A bent arm on our camera gimbal has wires in an open channel, 6 mm wide, along its outer face. Please design the cover that keeps them in.

The datum is where the roll axis meets that face. The face runs 27 mm sideways, turns 45 degrees forward to a second corner 20.5 mm ahead and 47.5 mm out, then runs straight ahead to the tilt axis, 66 mm ahead. Both corners are rounded to 8 mm. The arm is 18 mm wide and ends in a 36 mm disc round the tilt axis. The disc has a 22 mm hole for the wires and four M2.5 screws on a 30 mm circle, at 45 degrees to the arm's length, which also hold the tilt motor. Two M2 threads, 10.6 mm apart, sit on the slanted part, 10 mm from the first corner. A motor of 18 mm radius covers the face round the roll axis.

It carries no load but must be light, and removable for rewiring. We need 150 a year.

The cover only has to hold wires in, and its weight hangs on a balanced gimbal. A 1 mm strip of 5052-H32 is enough, and that alloy bends without cracking. It is cut flat by laser and bent twice by 45 degrees, with an 8 mm inside radius to lie on the arm's rounded corners.

The strip is 18 mm wide, the same as the arm, so it covers the channel with 6 mm to spare on each side. It starts 19 mm from the roll axis, 1 mm clear of the motor there. At the other end it widens to a 36 mm disc that closes the wire hole behind the tilt motor.

The four motor screws pass through 2.9 mm holes in the disc and clamp it, so that end needs no screws of its own. But taking them out also frees the tilt motor with the camera. For rewiring, support the camera while the lid comes off, then put the four screws back without it. Two M2 screws through 2.4 mm holes hold the slanted part.

The model, in CadQuery:

```python
"""Roll arm lid.

The origin is on the roll axis, 47 mm ahead of the brief's datum; x points ahead and y sideways, the way the face first runs.
"""

import math
import cadquery as cq

CLEAR = {2: 2.4, 2.5: 2.9, 3: 3.4, 4: 4.2}
GM_D = 36
GM_L = 24
GM_BASE_CIRCLE = 30
TILT_X = 19
CAMERA_Y = -10.5  # off the roll axis, to balance the tilt motor
DISC_T, BAR_H, DISC_BLEND = 6, 18, 3.5
LID_T = 1
LID_END = 19
LID_SCREW = 10
LID_SCREW_Y = 5.3
ROLL_FACE = -47
CAMERA_W = 56
TILT_BACK = CAMERA_Y + CAMERA_W / 2 + GM_L
ROLL_ARM_BEND = 8
ROLL_ARM_KNEE = 27


def on_face(face, depth):
    """The corners of an arm's outer face, moved this far into the arm."""
    runs = [(cq.Vector(b) - cq.Vector(a)).normalized() for a, b in zip(face, face[1:])]
    normals = [cq.Vector(run.y, -run.x) for run in (runs[0], *runs, runs[-1])]
    return [
        (cq.Vector(point) + (a + b) * (depth / (1 + a.dot(b)))).toTuple()[:2]
        for point, a, b in zip(face, normals, normals[1:])
    ]


def edges_at(*points):
    """Selects the edge centred on each of two points."""
    first, second = [cq.selectors.NearestToPointSelector(point) for point in points]
    return first + second


ROLL_LID_FACE = [
    (ROLL_FACE, LID_END),
    (ROLL_FACE, ROLL_ARM_KNEE),
    (ROLL_FACE + TILT_BACK + DISC_T - ROLL_ARM_KNEE, TILT_BACK + DISC_T),
    (TILT_X, TILT_BACK + DISC_T),
]
TILT_DISC = cq.Plane(origin=(TILT_X, TILT_BACK + DISC_T, 0), xDir=(-1, 0, 0), normal=(0, 1, 0))

# Where the lid's two small screws stand on the slanted face; its z looks out of the arm.
knee, other = cq.Vector(ROLL_LID_FACE[1]), cq.Vector(ROLL_LID_FACE[2])
slant = (other - knee).normalized()
ROLL_LID_SEAT = cq.Plane(
    origin=(knee + slant * LID_SCREW).toTuple(),
    xDir=(0, 0, 1),
    normal=(-slant.y, slant.x, 0),
)
LID_SCREWS = [(-LID_SCREW_Y, 0), (LID_SCREW_Y, 0)]

# The band over the arm's outer face, round its two knees
inner = ROLL_LID_FACE
outer = on_face(ROLL_LID_FACE, -LID_T)
lid = (
    cq.Workplane("XY", origin=(0, 0, -BAR_H / 2))
    .polyline([*outer, *reversed(inner)])
    .close()
    .extrude(BAR_H)
    .edges(edges_at((*outer[1], 0), (*outer[2], 0)))
    .fillet(ROLL_ARM_BEND + LID_T)
    .edges(edges_at((*inner[1], 0), (*inner[2], 0)))
    .fillet(ROLL_ARM_BEND)
)

# The disc over the motor's seat, blended into the band
blend_x = TILT_X - math.sqrt((GM_D / 2) ** 2 - (BAR_H / 2) ** 2)
blend_y = TILT_BACK + DISC_T + LID_T / 2
lid = (
    lid.union(cq.Workplane(TILT_DISC).circle(GM_D / 2).extrude(LID_T))
    .edges(edges_at((blend_x, blend_y, -BAR_H / 2), (blend_x, blend_y, BAR_H / 2)))
    .fillet(DISC_BLEND)
)

# Screw holes
motor_holes = (
    cq.Workplane(TILT_DISC)
    .polarArray(GM_BASE_CIRCLE / 2, 45, 360, 4)
    .circle(CLEAR[2.5] / 2)
    .extrude(LID_T)
)
lid_holes = (
    cq.Workplane(ROLL_LID_SEAT)
    .pushPoints(LID_SCREWS)
    .circle(CLEAR[2] / 2)
    .extrude(LID_T)
)

result = lid.cut(motor_holes).cut(lid_holes)
```
